The left side of a tilting cradle that carries a small aircraft down its launch rail and lets it go forward.

Positions are from the cradle's pivot, x rearward along the rail, z up, cradle lowered:

- Pivot: 10 mm stud. The cradle tilts 8°, nose up.
- Aircraft: two 5 mm cross pins at (−296.6, −23.7) and (−153.0, 13.3). With the cradle raised they must leave forward, parallel to the rail. The front one must not lift out. Both end 0.5 mm short of the carriage, with 0.5 mm chamfers.
- A fixed 10 mm stud at (−50, −10) limits the tilt both ways.
- A 6 mm locking pin at (−150, −57).
- A cross bar to the opposite side, M5, at (−132, −56).
- Carriage bars of 10 mm at (−312, −60), (−250, −58) and (−190, −59), one with 18 mm spacers at (−92, −54), and the rail's top at z −66, must stay clear.
- With the carriage drawn back to its latch, the latch's 5 mm safety pin lies across at (−75, −45). Its ring, beside the mirrored right plate, reaches up to z −34. Both must stay clear.
- 5 mm of width between aircraft and carriage.
- Load: 830 N rearward from the pins.
- 100 a year.

With 5 mm of width I take 4 mm plate of aluminium 6061-T6, laser-cut and anodised. It runs 0.2 mm from the carriage, so the pins bear on 3.2 mm of its thickness, short of their chamfers. Even if one pin took the whole 830 N, it would press on 3.2 × 5 mm with 52 MPa, far below the alloy's yield strength of about 275 MPa.

Both pin seats are rounded to 5.4 mm diameter and open forward, in the direction that lies along the rail once the cradle is raised. Over the front pin a lip reaches 4 mm ahead of the pin's centre and holds it down. The rear pin is open above and leans on a backstop 9.5 mm high.

The limiting stud runs in a short slot, 10.6 mm wide, whose ends stop the tilt at 0 and 8°. That needs no further part. The cross bar's screw is countersunk in the outer face, because a raised head would foul the carriage. Two windows take out weight that would have to be accelerated. The underside stays 1.5 mm above the rail.

The part in build123d (millimetres):

```python
"""Left cradle plate, lowered.

x runs rearward from the rail's front end and y up from its underside, so the pivot lies at (690, 108), not at the origin. The outer face is at +z.
"""

from build123d import *

pitch, nose_height = 5, 470
ply = 3
front_x = 400
rear_x = 565
keel_lug = 14
launch_pin = (5, 50)
launch_pins = ((front_x + ply + keel_lug / 2, -81), (rear_x - keel_lug / 2, -72))
rail_slope = 16
rail_height = 381
rail_top = 42
plate_t = 4
cradle_pivot, cradle_tilt, cradle_stop, cradle_tie, cradle_lock = (690, 108), 8, (640, 98), (558, 52), (540, 51)
cradle_stud = (10, 5)
cradle_pin = (6, 60)


def spot(place, x=0, y=0, z=0):
    return (place * Pos(x, y, z)).position


AIR = Pos(0, 0, nose_height) * Rot(0, pitch, 0)
RAIL = Pos(0, 0, rail_height) * Rot(0, rail_slope, 0)
cradle_pins = [spot(RAIL.inverse() * AIR, x, 0, z) for x, z in launch_pins]
SEATS = [Pos(pin) * Rot(0, -cradle_tilt, 0) for pin in cradle_pins]  # x lies along the rail once the cradle is raised


def tilted(point, angle):
    """A point (x, z) of the carriage, turned about the cradle's pivot."""
    at = spot(Pos(cradle_pivot[0], 0, cradle_pivot[1]) * Rot(0, angle, 0), point[0] - cradle_pivot[0], 0, point[1] - cradle_pivot[1])
    return at.X, at.Z


cradle_slot = launch_pin[0] + 0.4
cradle_bottom = rail_top + 1.5
cradle_lock_hole = cradle_pin[0] + 0.1
horn_z = 79  # carriage and cradle reach back over the latch's safety pin
countersink_d = 11.3  # for M5 to ISO 10642

front, rear = (lambda u, w, at=at: (spot(at, u, 0, w).X, spot(at, u, 0, w).Z) for at in SEATS)
(px, pz), r, u0 = cradle_pivot, cradle_slot / 2, (launch_pin[0] + 0.1 - cradle_slot) / 2
stops = [Vector(cradle_stop), Vector(tilted(cradle_stop, -cradle_tilt))]
with BuildPart() as plate:  # the front pin lies under a steep lip, the rear pin against a tall backstop; both leave forward
    with BuildSketch():
        Polygon(front(-24, -r), front(-22, -12), (500, 57), (530, cradle_bottom), (568, cradle_bottom), (590, horn_z - 7), (606, horn_z + 1), (px - 45, horn_z + 1), (px + 4, pz - 10),
                (px, pz + 11), (600, pz + 4), rear(16, 9.5), rear(u0 + r, 9.5), rear(u0 + r, 0), rear(u0, -r), rear(-20, -r), rear(-22, -12),
                front(22, 2), front(12, 9.5), front(3, 9.5), front(-4, r), front(u0, r), front(u0, -r), align=None)
        with Locations(cradle_pivot):
            Circle(11)
            Circle(cradle_stud[0] / 2 + 0.05, mode=Mode.SUBTRACT)
        with Locations(front(u0, 0), rear(u0, 0)):
            Circle(r, mode=Mode.SUBTRACT)
        with BuildSketch(mode=Mode.SUBTRACT) as windows:
            Polygon((432, 72), (468, 69), (468, 89), (432, 80), align=None)
            Polygon((478, 68), (566, 62), (586, 100), (550, 108), (478, 91), align=None)
            fillet(windows.vertices(), 3)
        with Locations((stops[0] + stops[1]) / 2):  # its ends stop the cradle, lowered and raised
            SlotOverall((stops[1] - stops[0]).length + cradle_stud[0] + 0.1, cradle_stud[0] + 0.6, rotation=-(stops[1] - stops[0]).get_signed_angle(Vector(1, 0), Vector(0, 0, 1)), mode=Mode.SUBTRACT)
        with Locations(cradle_lock):
            Circle(cradle_lock_hole / 2, mode=Mode.SUBTRACT)
    extrude(amount=plate_t / 2, both=True)
    with Locations((*cradle_tie, plate_t / 2)):
        CounterSinkHole(2.75, countersink_d / 2, counter_sink_angle=90)

result = plate.part
```
